Cover for the mains electrics of a laboratory tube mixer; a shaking tray runs above it. Datum: centre of the base plate's top; x right, y rear, z up, mm.
- Base plate 238 x 390; M4 screws rise through it at x ±109, y 0 and ±110.
- 20 mm posts pass through at (-67, -171) and (67, 171).
- Rubber drain tubes, 44 outside, 38 inside, stand at (±84, ±134) round 16 mm columns that sway 1.8. They reach z 61.5 free and must be pressed down 1.
- A 66 mm hub circles through the centre at radius 1.8; below it a 100 mm wheel turns, up to z 58.5.
- Cut-outs: switch 19.2 x 12.9, right (y -170, z 19); inlet 27.5 x 31.5, rear (x 15, z 31); M4 earth stud, rear (x -45, z 37); cable, front centre.
- Must be earthed; wiped with 70% ethanol.
- 600 a year, little tooling money.

The cover must be earthed and keep drips off mains parts, so it is steel: 1.5 mm DC01, laser-cut, folded, welded at the corners and powder coated. That needs no mould, which suits 600 a year.

It measures 240 x 392 x 62 mm. The roof's underside lies at 60.5 mm, which squeezes the drain tubes by 1 mm and clears the wheel by 2 mm. The 36 mm openings over the tubes end 1 mm inside their bore, so drips fall into them. The centre opening is 76 mm and leaves the circling hub 3.2 mm. The posts have 2 mm all round. Left open, these gaps would let a spill run in among the mains parts, where no cloth reaches it and the wheel flings it about. So a ring of EPDM rubber, which ethanol doesn't harm, 76 mm inside, 96 mm outside and 5 mm high, is glued to the roof round the centre opening (it ends 3.5 mm below the plate that carries the hub), and a washer of the same rubber, 19 mm inside, 32 mm outside and 3 mm thick, is pushed down each post onto the roof. A spill finds the openings over the drain tubes before it can top the ring. The ring and the washers are parts of their own, fitted after the powder coat; the model below is the steel alone. Whenever the cover has been lifted, the washers must be pushed down again. A spill on the roof must still be wiped at once.

The long walls turn in by 19 mm at the bottom and take six clinch nuts, so no screw pierces the roof. Round notches of 52 mm in these flanges clear the drain tubes by 4 mm; uncut, the flanges would run into them.

CAD program (CadQuery, mm):

```python
"""Housing. Folded box whose long walls turn in at the bottom. Its corners are welded and dressed, with no bead drawn"""

import cadquery as cq

SHEET, BEND_R, SHEET_EDGE = 1.5, 1.5, 0.3  # thickness, inside bend radius, broken edge
CORNER = SHEET + BEND_R
UP = (True, True, False)


def four(x, y, at=(0, 0)):
    return [(at[0] + i * x, at[1] + j * y) for j in (-1, 1) for i in (-1, 1)]


BASE_T = 15
FOOT_H = 8
DECK = FOOT_H + BASE_T
HOUSING_W, HOUSING_L, HOUSING_H = 240, 392, 62
SEAM, WELD_GAP = 1, 0.2
RETURN, RETURN_RELIEF, CLINCH_HOLE = 19, 52, 5.4
HOUSING_SCREWS = [(x, y) for x in (-109, 109) for y in (-110, 0, 110)]
POST_HOLE, SUPPORT_HOLE = 24, 36  # a rubber washer on each post covers its hole
DRIVE_HOLE = 76  # a rubber ring, 96 outside and 5 high, is glued round it
NOTCH_W, NOTCH_H = 24, 15
SWITCH_Y, SWITCH_Z, SWITCH_CUT = -170, 42, (19.2, 12.9)  # panel cut-out of a 21 x 15 rocker
INLET_X, INLET_Z, INLET_CUT = 15, 54, (27.5, 31.5)  # fused IEC 60320 C14 inlet
EARTH_X = -45
EARTH_Z = 60
POSTS = [(-67, -171), (67, 171)]
SUPPORTS = four(84, 134)
TOP_HOLES = [(POST_HOLE, POSTS), (SUPPORT_HOLE, SUPPORTS), (DRIVE_HOLE, [(0, 0)])]

# top, long walls and their returns
housing = (
    cq.Workplane("XY")
    .box(HOUSING_W, HOUSING_L - 2 * CORNER, HOUSING_H, centered=UP)
    .edges("|Y")
    .fillet(CORNER)
    .faces("|Y")
    .shell(-SHEET)
    .cut(cq.Workplane("XY").box(HOUSING_W - 2 * RETURN, HOUSING_L, 2 * CORNER))
)

# top with the bends to the end walls
top = (
    cq.Workplane("XY")
    .box(HOUSING_W - 2 * CORNER, HOUSING_L, HOUSING_H, centered=UP)
    .edges("|X")
    .fillet(CORNER)
    .faces("|X")
    .shell(-SHEET)
    .cut(cq.Workplane("XY").box(HOUSING_W, HOUSING_L, 2 * (HOUSING_H - CORNER)))
)

# long walls, drawn out to the weld gap
walls = (
    cq.Workplane("XY", origin=(0, 0, CORNER))
    .pushPoints([(side * (HOUSING_W - SHEET) / 2, 0) for side in (-1, 1)])
    .box(SHEET, HOUSING_L - 2 * (SHEET + WELD_GAP), HOUSING_H - 2 * CORNER, centered=UP)
)

# end walls, with their free outer edges broken
end = (
    cq.Workplane("XY", origin=(0, -HOUSING_L / 2, SEAM))
    .box(HOUSING_W, SHEET, HOUSING_H - CORNER - SEAM, centered=(True, False, False))
    .edges("|Y and <Z")
    .fillet(CORNER)
    .faces("<Y")
    .edges("not >Z")
    .chamfer(SHEET_EDGE)
)

housing = housing.union(top).union(walls).union(end).union(end.mirror("XZ"))

for d, places in TOP_HOLES:
    housing = (
        housing.faces(">Z")
        .workplane(origin=(0, 0, HOUSING_H))
        .pushPoints(places)
        .cskHole(d, d + 2 * SHEET_EDGE, 90, depth=CORNER)
    )

clinch_holes = cq.Workplane("XY").pushPoints(HOUSING_SCREWS).circle(CLINCH_HOLE / 2).extrude(CORNER)
reliefs = cq.Workplane("XY").pushPoints(SUPPORTS).circle(RETURN_RELIEF / 2).extrude(CORNER)
switch = cq.Workplane("XY", origin=(HOUSING_W / 2, SWITCH_Y, SWITCH_Z - DECK)).box(2 * CORNER, *SWITCH_CUT)
inlet = cq.Workplane("XY", origin=(INLET_X, HOUSING_L / 2, INLET_Z - DECK)).box(
    INLET_CUT[0], 2 * CORNER, INLET_CUT[1]
)
notch = cq.Workplane("XY", origin=(0, -HOUSING_L / 2, 0)).box(NOTCH_W, 2 * CORNER, NOTCH_H, centered=UP)
earth = (
    cq.Workplane("XZ", origin=(EARTH_X, HOUSING_L / 2, EARTH_Z - DECK))
    .circle(2)
    .extrude(CORNER, both=True)
)

result = (
    housing.cut(clinch_holes)
    .cut(reliefs)
    .cut(switch)
    .cut(inlet)
    .cut(notch)
    .cut(earth)
)
```
